On top of a robot's wrist is a service opening over cable coils and two circuit boards. It needs a cap that a fitter can take off by hand and that no sleeve will catch on.

Take the wrist's top face as z = 0. The wrist is Ø84 outside. From this face rises a neck, Ø75.5 up to z = 1.8, then a lip Ø77 up to z = 3 with a 0.5 chamfer on its upper edge. Inside, the cables stand up to 4 mm above the face within Ø60. Above, at least 40 mm is free to the forearm, however the wrist is bent.

The cap carries no load but hands and knocks, indoors and dry. It moves with the wrist at up to 180°/s and must not come loose. Quantity: 1,000 a year.

The lip asks for a snap fit, and hand removal asks for something pliable, so the cap is TPU. The same softness lets its inner bead strip off the mould's core without slides.

Inside the rim the bore is Ø77.2, 0.1 a side over the lip. A bead stands 0.6 inward, to Ø76, just below z = 1.7. It stretches 0.5 a side over the Ø77 lip and then sits under it with 0.1 to spare. Its upper side is square to hold.

The outside starts at Ø84, flush with the wrist, and curves into a low crown 11 mm high, so there is no edge to catch. The shell is about 2 mm thick and leaves 9 mm under the middle, clear of cables that stand 4 high. The rim is 3.4 wide and rests on the wrist's face.

A plain rim would give a fitter nothing to peel the cap by. It would lie flush and closed on the wrist, the sides lean inward, and squeezing them only pushes the bead further under the lip. So the rim's lower outer edge has a nail notch 12 wide, 1.5 high and 2 deep. That leaves 1.4 to the bore, gives a sleeve nothing that stands out, and is open below.

The steel that forms the notch stands right outside the rim, which can't give way there by the 0.6 that the bead needs to strip off the core. So the bead is left out for 20 behind the notch, 4 past it on each side, and the mould still needs no slides. Over nine tenths of the bead remain to hold the cap, and a nail lifts the rim first where no bead holds it.

The model, in build123d:

```python
"""Wrist cap."""

import math
from build123d import *

WRIST_R = 42
SNAP_BEAD = 0.6
SNAP_PLAY = 0.1
CAP_HEIGHT, CAP_SHOULDER, CAP_CROWN_R, CAP_WALL = 11, 7.5, 35, 2
CAP_NECK_R = 38.5
CAP_GROOVE = 1.8
NOTCH_WIDTH, NOTCH_HEIGHT, NOTCH_DEPTH = 12, 1.5, 2  # for a fingernail, under the rim's outer edge
BEAD_GAP = 20  # no bead behind the notch, where the mould's steel keeps the rim from giving way


def cornered(points):
    """An outline of (r, z) points; a third number chamfers that corner."""
    out = []
    for before, here, after in zip([points[-1], *points], points, [*points[1:], points[0]]):
        if len(here) == 2:
            out.append(here)
            continue
        for other in (before, after):
            share = here[2] / math.dist(other[:2], here[:2])
            out.append((here[0] + (other[0] - here[0]) * share, here[1] + (other[1] - here[1]) * share))
    return out


def spun(points):
    """The solid of an outline turned about z."""
    with BuildPart() as solid:
        with BuildSketch(Plane.XZ):
            Polygon(*cornered(list(points)), align=None)
        revolve(axis=Axis.Z)
    return solid.part


def bored(outline):
    return spun([(0, outline[0][1]), *outline, (0, outline[-1][1])])


def cap_dome(wall=0):
    with BuildPart() as dome:
        with BuildSketch(Plane.XZ):
            with BuildLine():
                top, knee = (0, CAP_HEIGHT - wall), (CAP_CROWN_R - wall / 4, CAP_SHOULDER - wall)
                crown = TangentArc(top, knee, tangent=(1, 0))
                TangentArc(knee, (WRIST_R - wall, 0), tangent=crown % 1)
                Polyline((WRIST_R - wall, 0), (0, 0), top)
            make_face()
        revolve(axis=Axis.Z)
    return dome.part


r, ledge = CAP_NECK_R + SNAP_PLAY, CAP_GROOVE - SNAP_PLAY
with BuildPart() as hollow:
    add(cap_dome(CAP_WALL))
    add(bored([(r, 0), (r - SNAP_BEAD, ledge - 0.6), (r - SNAP_BEAD, ledge), (r, ledge), (r, CAP_HEIGHT)]), mode=Mode.INTERSECT)
with BuildPart() as cap:
    add(cap_dome())
    add(hollow.part, mode=Mode.SUBTRACT)
    with BuildSketch():
        Circle(r)
        with Locations((0, -r)):
            Rectangle(BEAD_GAP, 8, mode=Mode.INTERSECT)
    extrude(amount=ledge, mode=Mode.SUBTRACT)
    with Locations((0, NOTCH_DEPTH - WRIST_R, 0)):
        Box(NOTCH_WIDTH, 2 * NOTCH_DEPTH, 2 * NOTCH_HEIGHT, align=(Align.CENTER, Align.MAX, Align.CENTER), mode=Mode.SUBTRACT)

result = cap.part
```
